An arm of a drone folds through 90° by hand, many times a week, about this piece. Two fixed ears, with outer faces 36 mm apart and inner faces 26 mm apart, have 6 mm holes; one hole has a 0.5 mm chamfer on its outer face. Between the ears the arm's knuckle turns on two bronze bushes of 6 mm bore, each bearing over about 8 mm next to its ear. In flight the arm pulls on the piece with up to 2.3 kN across its axis. It must resist rain and dust, stay in place under vibration, and come out with hand tools when an arm is changed. Make 800 a year.

The ears' centres lie 15.5 mm from the middle and the bushes' about 9 mm, so each half of the load bends the pin over 6.5 mm. That is 1,150 N × 6.5 mm / 20.7 mm³ = 361 MPa, too much for soft stainless. Steel 420, hardened to 50 HRC, carries it and gives the bronze a hard track; passivation helps it against rain.

It is turned, hardened and ground to 5.95 mm, a running fit in 6 mm. A 9 mm head, 1.2 mm thick, stops it at one ear. A 0.5 mm radius under the head eases the stress there and sits in the hole's chamfer.

Past the other ear a 4 mm groove takes a standard E-clip, which a screwdriver removes. The groove starts 36.3 mm from the head, so the pin has 0.3 mm of end play and the groove stays outside the loaded length. Both ends have 0.3 mm chamfers.

The model, in FreeCAD:

```python
"""Hinge pin."""

import FreeCAD as App
import Part
from FreeCAD import Vector

RUN_PLAY = 0.05
EARS_W = 36
HINGE_PIN_D = 6
PIN_HEAD_T = 1.2
PIN_TAIL = 1.2
PIN_END_PLAY = 0.3
PIN_NECK_R = 0.5
CLIPS = {6: (4, 9, 0.7), 5: (3.2, 7, 0.6)}  # DIN 6799 by pin: groove, outside, thickness


def pin_sizes(d, grip):
    """A headed pin's head diameter, the two flanks of its clip groove, and its length."""
    groove = grip + PIN_END_PLAY
    return CLIPS[d][1], groove, groove + CLIPS[d][2] + 0.05, groove + CLIPS[d][2] + 0.05 + PIN_TAIL


def edges_at(shape, z):
    return [e for e in shape.Edges if abs(e.CenterOfMass.z - z) < 1e-4]


d = HINGE_PIN_D
grip = EARS_W

head, groove_from, groove_to, length = pin_sizes(d, grip)
pin = Part.makeCylinder((d - RUN_PLAY) / 2, length)
pin = pin.fuse(Part.makeCylinder(head / 2, PIN_HEAD_T, Vector(0, 0, -PIN_HEAD_T))).removeSplitter()
pin = pin.makeChamfer(0.3, edges_at(pin, -PIN_HEAD_T) + edges_at(pin, length))
neck = min(edges_at(pin, 0), key=lambda e: e.Length)
pin = pin.makeFillet(PIN_NECK_R, [neck])

groove_at = Vector(0, 0, groove_from)
ring = Part.makeCylinder(d, groove_to - groove_from, groove_at)
ring = ring.cut(Part.makeCylinder(CLIPS[d][0] / 2, groove_to - groove_from, groove_at))
pin = pin.cut(ring)

result = pin
Part.show(result)
```
